A crawler's aluminium body is clamped between four steel mounts on a welded frame, and the gap at each mount varies with the weld. Please design the piece that fills it.

The gap is nominally 2 mm and may come out anywhere from 0.5 to 4 mm. One M12 screw passes through mount and filler into the body, with up to 25 kN of preload. Measured from the screw's axis, the smallest mount face reaches 16 mm up, 25 mm down, 16 mm to one side and 18 mm to the other; nothing should stick out beyond it. The joint gets wet with sewage. The fitter chooses the thickness at assembly. Quantity: 20 a year at the nominal size.

Without a filler, the screw would pull the mount across the gap and strain the frame's welds. The piece is a plain 28 mm square with a 13.5 mm hole, so it stays inside the mount's face whichever way round it is fitted.

After the hole and the 3 mm corner radii, 633 mm² remain. A preload of 25 kN presses on that with 39 MPa, far below what the aluminium body can bear.

I laser-cut it from 304 sheet, 2 mm thick for the nominal gap. The same outline can be cut from 0.5 to 4 mm sheet with no new tooling, so a set of thicknesses costs little more than the material.

The model, in build123d:

```python
"""Mount shim."""

from build123d import *

X = Vector(1, 0, 0)
Y = Vector(0, 1, 0)
Z = Vector(0, 0, 1)
CUT = Mode.SUBTRACT
CLEAR = {3: 3.4, 4: 4.5, 5: 5.5, 6: 6.6, 8: 9, 10: 11, 12: 13.5}
SHIM_T = 2  # between the welded frame and what is bolted into it; cut from 0.5 to 4 thick to suit the gap as welded


def across(axis, at):
    return {"X": Plane.YZ.offset(at), "Y": Plane.XZ.offset(-at), "Z": Plane.XY.offset(at)}[axis]


def pull(sketch, axis, span, mode):
    extrude(sketch.sketch, amount=span[1] - span[0], dir={"X": X, "Y": Y, "Z": Z}[axis], mode=mode)


def block(axis, span, u, v, r=0, mode=Mode.ADD):
    u, v = [(-s, s) if isinstance(s, (int, float)) else sorted(s) for s in (u, v)]
    with BuildSketch(across(axis, span[0])) as sketch:
        with Locations((sum(u) / 2, sum(v) / 2)):
            RectangleRounded(u[1] - u[0], v[1] - v[0], r) if r else Rectangle(u[1] - u[0], v[1] - v[0])
    pull(sketch, axis, span, mode)


def holes(points, out, d, depth):
    """out points away from the face that they enter."""
    with Locations(*[Plane(p, z_dir=out).location for p in points]):
        Cylinder(d / 2, depth, align=(Align.CENTER, Align.CENTER, Align.MAX), mode=CUT)


with BuildPart() as p:
    block("Z", (0, SHIM_T), 14, 14, 3)
    holes([(0, 0, SHIM_T)], Z, CLEAR[12], SHIM_T)

result = p.part
```
